- Insulating block for the three output clamps (0, 115 and 230 V, 13.7 A) of a theatre transformer. Nobody may touch live metal by accident while wiring.
- Datum: front face of a bracket's lip and top of its shelf. The lip is 3 mm steel, ending 12.5 mm down. Its windows are 5.5 mm wide at 7.5 mm pitch, and reach 6.5 mm down and 7.5 mm back. The block goes on from above, without tools; 56 mm of lip is free.
- Each clamp: a steel cage 12 x 9 x 15 mm (front to back, across, high), put in from below and then shut in by a welded plug. The M4 screw has a 7 mm head. Open, the clamp stands 23.3 mm above its contact bar.
- Cable from the front, with a bare conductor of up to 10 mm², 5.1 mm across; screwdriver blade 1 x 4 mm from above.
- A solder tag 5.4 mm wide leaves each pole forward and down at 30°. A separate hood covers the tags later.
- Each pole takes a marker. 1,500 a year.

Three live clamps must be held, kept apart and kept from fingers. The block is moulded in flame-retardant PA6, with one slide for the cable mouths.

- **Pitch 11.25 mm:** the 9.2 mm wide pockets leave about 2 mm of wall between poles. Beside the pockets the outer walls are 0.8 mm all the way down, as draft inside and outside runs parallel.
- **Pockets 12.4 x 9.2 mm:** the cage can't turn with its screw.
- **Mouths:** they narrow from 6.6 to 5.4 mm, so the 5.1 mm conductor is led in. A rim round the top and sides of each stands 2.5 mm out, to 27.5 mm before the lip, and keeps fingertips out: when an empty clamp is screwed shut, its live pressure plate stands only 4.2 mm behind the front face, and the standard test finger enters a mouth 6.6 mm wide and 11 mm high by about 5.5 mm. From the rim's edge the plate lies 6.9 mm deep, so the finger stops more than 1 mm short of it. With the whole front moved out instead, the wall above the mouths would be about 6.5 mm thick and the hood would no longer fit. The rims are 1.5 mm thick, come from the same slide and end 0.1 mm above the hood's top edge.
- **Screw holes 4.6 mm:** the blade passes, the 7 mm head can't come out, and it stays at least 4.7 mm deep.
- **Marker slots:** they also hollow out the rear, which would otherwise be about 6.3 mm thick or more.
- **Fixing:** in each of four windows a stiff jaw grips the lip, and beside it a 1.6 mm catch snaps 0.8 mm under the edge.
- **Fins 2.5 mm thick** part the tags. The front is cut back at a slant below the mouths to seat the hood.

The model, in FreeCAD:

```python
"""Output housing."""

import FreeCAD as App
import Part
from FreeCAD import Vector
import math

DRAFT = 0.5
LEAN = math.tan(math.radians(DRAFT))
SHEET = 3
WINDOW_PITCH = 7.5
LIP_H, WINDOW_L, WINDOW_D = 12.5, 7.5, 6.5  # the windows run right through the bend


class LARGE:
    pitch, depth, top, shoulder = 11.25, 25, 23, 23
    floor, sill, mouth = -3.5, -3.6, (6.6, 11)
    axis, hole, pad, marker = 13, 4.6, 10, (4.3, 3, 8)
    cage, roof, width, plate = (12, 9, 15), 4, 5.4, 0.8
    shank, head, travel = 12, (7, 2.6), 7


BAR_T = 1.2
BACK, BASE, BASE_SLOPE = 0.3, -13, math.tan(math.radians(6.5))
NOSE_X = 34.5
NOSE_SEAM = 19.5
FIN_X = 26.5
FIN_Z = -5.3
FIN_T = 2.5
TAG_WAY = 7.7
PAD_H, GROOVE_W, GROOVE_D, BROW, BROW_H, DIMPLE_D, DIMPLE_X = 0.6, 1.2, 1, 0.8, 6, 1, 22
HOOK_W, HOOK_TOP, JAW_W, JAW_GAP, ENTRY = 5.3, 2.5, 2.4, 1, 0.6
CATCH_T, BARB, BARB_L = 1.6, 0.8, 3.5
PLAY, SLACK = 0.1, 0.3  # room for a moulded and for a cut size
SKIN = 2
SILL = 1.8
RIM_L, RIM_T = 2.5, 1.5  # keeps the test finger off a shut clamp's pressure plate
SNAP_ROOM = 0.2  # a barb passes its edge by so much
LATCH_Z = -LIP_H - SNAP_ROOM


def drafted(x0, x1, across, height, lean=LEAN):
    """Block centred on the x axis, up from z = 0 or down if height is negative; its sides lean inwards."""
    h = abs(height)
    inset = lean * h
    wedge = Part.makeWedge(x0, 0, -across / 2, inset - across / 2, x0 + inset,
                           x1, h, across / 2, across / 2 - inset, x1 - inset)
    wedge.rotate(Vector(0, 0, 0), Vector(1, 0, 0), math.copysign(90, height))
    return wedge


def slab(points, y, across):
    """Outline of (x, z) points, extruded from y along the y axis."""
    outline = [Vector(x, y, z) for x, z in points]
    return Part.Face(Part.makePolygon(outline + outline[:1])).extrude(Vector(0, across, 0))


def base(x):
    """Height of a terminal's sloping underside."""
    return BASE - BASE_SLOPE * x


def window(t):
    """Width and height of a cage's window: bar, conductor and pressure plate."""
    return t.width + 2 * PLAY, BAR_T + t.travel + t.plate + PLAY


def cage_top(t):
    return t.floor - BAR_T + window(t)[1] + t.roof


def plate_height(t):
    return 2 * t.plate + t.shank + t.head[1] + PLAY


def plate_top(t):
    return t.floor + t.travel + plate_height(t)


def throat(t):
    """Where the funnel ends, at the front of the pressure plate."""
    return t.axis + t.cage[0] / 2 + 2 * t.plate + PLAY


def poles(t, count):
    return [(k + 0.5) * t.pitch for k in range(count)]


def pocket(t):
    """Length and width of a cage's pocket at its ceiling."""
    return t.cage[0] + SLACK + PLAY, t.cage[1] + 2 * PLAY


def chamber(t):
    """The room in one pole, open below: for the cage, the screw with its pressure plate, and the bar."""
    length, width = pocket(t)
    rooms = [(t.axis - length / 2, t.axis + length / 2, width, cage_top(t)),
             (t.axis - t.head[0] / 2 - PLAY, throat(t), t.head[0] + 2 * PLAY, plate_top(t)),
             (BACK + SKIN, t.depth - SILL, t.mouth[0], t.floor + PLAY),
             (t.axis, NOSE_X, TAG_WAY, FIN_Z)]
    solids = [drafted(x0, x1, across, base(NOSE_X) - ceiling, -LEAN).translated(Vector(0, 0, ceiling))
              for x0, x1, across, ceiling in rooms]
    return solids[0].multiFuse(solids[1:]).removeSplitter()


def mouth(t):
    """The funnel ends narrower than the cage's window, on the rounded bends of bar and pressure plate."""
    ends = []
    for x, sill, (w, h) in ((t.depth + RIM_L + PLAY, t.sill, t.mouth), (throat(t), t.floor, (t.width, t.travel + 2 * PLAY))):
        ends.append(Part.makePolygon([Vector(x, -w / 2, sill), Vector(x, w / 2, sill), Vector(x, w / 2, sill + h),
                                      Vector(x, -w / 2, sill + h), Vector(x, -w / 2, sill)]))
    return Part.makeLoft(ends, True, True)


def hooks(t, count):
    """Middles of the windows behind a housing."""
    return [(k + 0.5) * WINDOW_PITCH for k in range(int(count * t.pitch // WINDOW_PITCH))]


def hook_slits():
    """One slit grips the lip and sits on the window's sill, the other parts the catch from the jaw."""
    jaw = JAW_W - HOOK_W / 2
    grip = slab([(0, -WINDOW_D), (-SHEET, -WINDOW_D), (-SHEET - PLAY / 2, LATCH_Z + ENTRY), (-SHEET - ENTRY, LATCH_Z),
                 (ENTRY, LATCH_Z), (PLAY / 2, LATCH_Z + ENTRY)], -HOOK_W / 2, JAW_W + JAW_GAP / 2)
    outline = [Vector(-WINDOW_L, y, z) for y, z in (
        (jaw - PLAY, LATCH_Z), (jaw + JAW_GAP + PLAY, LATCH_Z), (jaw + JAW_GAP, 0), (jaw, 0), (jaw - PLAY, LATCH_Z))]
    parting = Part.Face(Part.makePolygon(outline)).extrude(Vector(WINDOW_L - SHEET, 0, 0))
    return [grip, parting]


def hook():
    """A stiff jaw goes down behind the bracket's lip; a springy catch beside it snaps under the lip."""
    rear, catch = -SHEET - PLAY - CATCH_T, HOOK_W - JAW_W - JAW_GAP - PLAY
    fingers = [drafted(x0, x1, width, HOOK_TOP - LATCH_Z).translated(Vector(0, (width - HOOK_W) / 2, LATCH_Z))
               for x0, x1, width in ((SLACK - WINDOW_L, SKIN / 2, JAW_W + 2 * PLAY), (rear, rear + CATCH_T, HOOK_W))]
    finger = fingers[0].fuse(fingers[1]).removeSplitter()
    for slit in hook_slits():
        finger = finger.cut(slit)
    barb = slab([(rear, 0), (rear, -BARB_L), (rear + CATCH_T / 2, -BARB_L), (BARB - SHEET, -BARB), (BARB - SHEET, 0)],
                HOOK_W / 2, -catch)
    return finger.fuse(barb.translated(Vector(0, 0, LATCH_Z))).removeSplitter()


t = LARGE
count = 3

width, low = count * t.pitch, base(NOSE_X)
row = poles(t, count)
block = drafted(BACK, t.depth, width, t.top - low).translated(Vector(0, width / 2, low))

# brow over the mouths, and the hood's seat
block = block.cut(slab([(NOSE_SEAM, low), (t.depth, low), (t.depth, FIN_Z)], -width, 2 * width))
block = block.cut(slab([(t.depth, t.top - BROW_H), (t.depth, t.top), (t.depth - 2 * BROW, t.top),
                        (t.depth - BROW - PLAY, t.top - BROW), (t.depth - BROW, t.top - BROW_H + BROW)],
                       -width, 2 * width))

# fins part the tags and carry the hood
for k in range(1, count):
    fin = drafted(NOSE_SEAM, FIN_X, FIN_T, low - FIN_Z)
    block = block.fuse(fin.translated(Vector(0, k * t.pitch, FIN_Z)))
block = block.removeSplitter()

# sloping underside
block = block.cut(slab([(0, BASE), (NOSE_X, low), (NOSE_X, low - SKIN), (0, low - SKIN)], -width, 3 * width))

# raised pads round the screwdriver holes, parted by grooves
pad_x = t.axis - t.pad / 2
block = block.fuse(Part.makeBox(t.pad, width - GROOVE_W, PAD_H, Vector(pad_x, GROOVE_W / 2, t.top))).removeSplitter()
for k in range(count + 1):
    y = k * (width - GROOVE_W / 3) / count - GROOVE_W / 3
    block = block.cut(Part.makeBox(t.pad, GROOVE_W, 2 * GROOVE_D, Vector(pad_x, y, t.top - GROOVE_D)))

# a rim round each mouth, open below, where the hood's top edge passes
rim_w, rim_h = t.mouth[0] + 2 * RIM_T, t.mouth[1] + RIM_T - PLAY
for y in row:
    block = block.fuse(Part.makeBox(SKIN + RIM_L, rim_w, rim_h, Vector(t.depth - SKIN, y - rim_w / 2, t.sill + PLAY)))
block = block.removeSplitter()

finger = hook()
for y in hooks(t, count):
    block = block.fuse(finger.translated(Vector(0, y, 0)))
block = block.removeSplitter()

# marker slots
marker_x, marker_l, marker_w = t.marker
slot = drafted(marker_x - marker_l / 2, marker_x + marker_l / 2, marker_w, t.floor + SKIN - t.shoulder)
for y in row:
    block = block.cut(slot.translated(Vector(0, y, t.shoulder)))

room, funnel = chamber(t), mouth(t)
down = Vector(0, 0, -1)
for y in row:
    block = block.cut(room.translated(Vector(0, y, 0)))
    block = block.cut(funnel.translated(Vector(0, y, 0)))
    block = block.cut(Part.makeCylinder(t.hole / 2, 3 * SKIN, Vector(t.axis, y, t.top + PAD_H), down))
    # nail notch behind each marker slot, dimple over each mouth
    block = block.cut(Part.makeBox(marker_l, marker_l, SKIN, Vector(marker_l / 2, y - marker_l / 2, t.top - SKIN)))
    block = block.cut(Part.makeCylinder(DIMPLE_D / 2, SLACK, Vector(DIMPLE_X, y, t.top), down))

result = block.removeSplitter()
Part.show(result)
```
